At the end of its outward stroke a moving guide rail has to be caught by a rubber channel that straddles it. This part sits on the rail's rear end and does the striking.

Measure from the middle of the rail's underside. The rail is 15 wide and 12.5 high, with an M6 thread in its end, 6.25 up. The channel is 24 wide with walls 4 thick, and reaches from 2 below the datum to 17 above. As the rubber gives, the part follows it into a recess 30 wide whose roof is 21 above the datum.

In the worst crash the channel pushes with 5 kN, half on each wall, away from the rail. The part must not turn on its screw. One per module.

The part must cover both walls of the channel, so it is a plate 24 wide and 20 high. In the recess that leaves 3 mm on each side and 4 mm above.

The push is away from the rail, so one M6 screw has to hold the plate on. At 10 Nm it clamps with about 8.3 kN, so 5 kN doesn't open the joint. A slot 15.1 wide and 1 mm deep fits over the rail's end and stops the plate from turning.

The plate is 6 mm thick, and 5 in the slot. Each half of the load acts 10 mm from the middle, about 7.2 mm outside the mean line on which the screw's head bears. Beside the 6.6 mm hole that gives 2,500 x 7.2 / (13.4 x 5² / 6) = 320 MPa. Soft 303 yields below that, so the plate may take a slight set in the worst crash and should be looked at afterwards. I accept this in a part that one screw releases.

Outline, slot and hole are milled from the rail's side in one clamping, then the back is faced. Stainless steel needs no coating on a face that gets struck.

CAD program (FreeCAD, mm):

```python
"""Rear stop. Its origin is on the rail's end face, 3 below the middle of the rail's underside."""

import FreeCAD as App
import Part
from FreeCAD import Vector

CLEARANCE = {4: 4.5, 5: 5.5, 6: 6.6}
SLOT_PLAY = 0.1
AXIS_Z = 51
HALF_H = 24
RAIL_W = 15
RAIL_H = 12.5
GUIDE_H = 24
STOP_W, STOP_H, STOP_T, STOP_R = 24, 20, 6, 1
STOP_SLOT = 1
CAR_Z = AXIS_Z - HALF_H
RAIL_Z = CAR_Z - GUIDE_H
RAIL_MID = RAIL_Z + RAIL_H / 2


def bore(d, depth, at):
    """A flat-bottomed hole from the given point, along -x."""
    return Part.makeCylinder(d / 2, depth, at, Vector(-1, 0, 0))


stop = Part.makeBox(STOP_T, STOP_W, STOP_H, Vector(STOP_SLOT - STOP_T, -STOP_W / 2, 0))
stop = stop.makeFillet(STOP_R, [e for e in stop.Edges if e.BoundBox.XLength > STOP_T / 2])

slot_w = RAIL_W + SLOT_PLAY
stop = stop.cut(Part.makeBox(STOP_SLOT, slot_w, 2 * STOP_H, Vector(0, -slot_w / 2, -STOP_H)))
stop = stop.cut(bore(CLEARANCE[6], STOP_T, Vector(0, 0, RAIL_MID)))

result = stop.removeSplitter()
Part.show(result)
```
